Water and dirt rise into a pool cleaner's filter through two openings in the floor of its underbody, each 84 × 26 mm with 4 mm corners and 96 mm apart between centres. The filter's flat underside stands 2 mm above that floor, is lifted out after each run and pressed back by the closing hood. Something must seal this gap round each opening, let go of the filter easily and stay in place; 4,000 are needed a year, for chlorinated water.

A 2 mm gap that opens after every run suits a soft face seal. Closed-cell sponge, 3 mm thick, is squeezed by a third, which evens out the flatness of two mouldings at a low closing force. Closed cells don't soak up water.

The ring is 4 mm wide. Two rings side by side then take 92 of the 96 mm between the openings' centres, which leaves 4 mm between them. The inside follows the opening, so no ledge catches leaves.

It is cut from self-adhesive sheet with a steel-rule die and stuck to the floor, so it stays behind when the filter is lifted.

The part in FreeCAD (millimetres):

```python
"""Filter gasket."""

import FreeCAD as App
import Part
from FreeCAD import Vector

INTAKE_L = 84
INTAKE_W = 26
INTAKE_R = 4
GASKET_W = 4
GASKET_T = 3


def make_rounded_block(length, width, radius, height):
    """Block centred on the origin in x and y, with rounded upright edges."""
    block = Part.makeBox(length, width, height, Vector(-length / 2, -width / 2, 0))
    upright = [e for e in block.Edges if e.BoundBox.ZLength > height / 2]
    return block.makeFillet(radius, upright)


def make_filter_gasket():
    """Stuck round each intake of the base; the filter squeezes it by a third."""
    outer = make_rounded_block(
        INTAKE_L + 2 * GASKET_W, INTAKE_W + 2 * GASKET_W, INTAKE_R + GASKET_W, GASKET_T
    )
    inner = make_rounded_block(INTAKE_L, INTAKE_W, INTAKE_R, GASKET_T)
    return outer.cut(inner)


result = make_filter_gasket()
Part.show(result)
```
